In a toy's battery box this piece joins two neighbouring AA cells in series, touching the plus end of one and carrying a soldered coil spring (4.2 mm inside) for the minus end of the other. From the inner face of the box's roof, the cell axes lie 7.3 mm down and 16 mm apart, and the door is 14.8 mm down. Between the end wall and its guard ribs there is a slot 24.2 mm wide and 0.8 mm deep, and midway between the cells an opening of 3.8 × 0.8 mm through the 1.6 mm roof. The ribs reach 1.9 mm out from the end wall, with gaps 6.2 mm wide: a plus pip, at least 1.0 mm long, must make contact between them, and the flat end of a reversed cell must not. It carries 0.2 A, indoors, and 200,000 are needed a year.

Two cells need one conductor, so a single plate spans both: 24 mm wide, 11 mm high and 0.4 mm thick. At this volume a progressive die makes it from mild steel strip. Nickel plating keeps the contact faces clean and takes solder.

Each cell axis gets a dimple 1.2 mm high. With the plate back against the wall its tip stands 1.6 mm out, 0.3 mm behind the guards, so a flat cell end stays off while a 1.0 mm pip reaches it. The same dimple, 4 mm across at its foot, centres the coil spring, so the plate can carry the spring on either side.

A tag 3.6 mm wide passes through the roof and is folded over by 90° behind it. That holds the plate in its slot without a screw or glue. The 1.5 mm hole in the tag guides the strip through the die.

The part in FreeCAD (millimetres):

```python
"""Contact link."""

import math

import FreeCAD as App
import Part
from FreeCAD import Vector

BOX_Z = -5.2
BAY = 16
CELL_Z = -12.5
CONTACT_T, CONTACT_W, CONTACT_H, DIMPLE_D, DIMPLE_H = 0.4, 8, 11, 1.6, 1.2
LINK = (CONTACT_W + BAY, [-BAY / 2, BAY / 2])
TAG_W, TAG_L, TAG_HOLE, TAG_EYE, TAG_ROOT, TAG_R = 3.6, 6.5, 1.5, 4.5, 1.5, 0.2
TAG_TIP = TAG_ROOT + math.pi / 2 * (TAG_R + CONTACT_T / 2)


def fillet_pair(shape, radius, x, y, z):
    """Round the two edges whose midpoints are at (-x, y, z) and (x, y, z)."""
    middles = [Vector(-x, y, z), Vector(x, y, z)]
    edges = [
        e for e in shape.Edges
        if any(e.CenterOfMass.distanceToPoint(m) < 1e-4 for m in middles)
    ]
    return shape.makeFillet(radius, edges)


def contact_plate(width, dimples):
    """The flat of a contact: y = 0 is the inner face of the box's roof, which the root of the tag passes through.

    y runs down towards the door, and z = 0 lies against the end wall.
    """
    root = Part.makeBox(TAG_W, TAG_ROOT, CONTACT_T, Vector(-TAG_W / 2, -TAG_ROOT, 0))
    plate = Part.makeBox(width, CONTACT_H, CONTACT_T, Vector(-width / 2, 0, 0))
    plate = fillet_pair(plate, 1, width / 2, CONTACT_H, CONTACT_T / 2)
    plate = fillet_pair(plate, 0.5, width / 2, 0, CONTACT_T / 2)
    plate = plate.fuse(root).removeSplitter()
    plate = fillet_pair(plate, 0.2, TAG_W / 2, 0, CONTACT_T / 2)

    cones = [
        Part.makeCone(DIMPLE_D / 2 + DIMPLE_H, DIMPLE_D / 2, DIMPLE_H, Vector(x, BOX_Z - CELL_Z, 0))
        for x in dimples
    ]
    for cone in cones:
        plate = plate.fuse(cone.translated(Vector(0, 0, CONTACT_T)))
    for cone in cones:
        plate = plate.cut(cone)
    return plate


def contact(width, dimples):
    """As fitted, with the tag folded over behind the box."""
    section = Part.Face(Part.makePolygon([
        Vector(-TAG_W / 2, -TAG_ROOT, 0),
        Vector(TAG_W / 2, -TAG_ROOT, 0),
        Vector(TAG_W / 2, -TAG_ROOT, CONTACT_T),
        Vector(-TAG_W / 2, -TAG_ROOT, CONTACT_T),
        Vector(-TAG_W / 2, -TAG_ROOT, 0),
    ]))
    bend = section.revolve(Vector(0, -TAG_ROOT, -TAG_R), Vector(1, 0, 0), 90)

    length = TAG_L - TAG_TIP
    back = -TAG_ROOT - TAG_R - CONTACT_T
    tag = Part.makeBox(TAG_W, CONTACT_T, length, Vector(-TAG_W / 2, back, -TAG_R - length))
    tag = fillet_pair(tag, 1, TAG_W / 2, back + CONTACT_T / 2, -TAG_R - length)
    eye = Part.makeCylinder(
        TAG_HOLE / 2, CONTACT_T, Vector(0, back, -TAG_R + TAG_TIP - TAG_EYE), Vector(0, 1, 0)
    )
    tag = tag.cut(eye)
    return contact_plate(width, dimples).fuse(bend).fuse(tag).removeSplitter()


result = contact(*LINK)
Part.show(result)
```
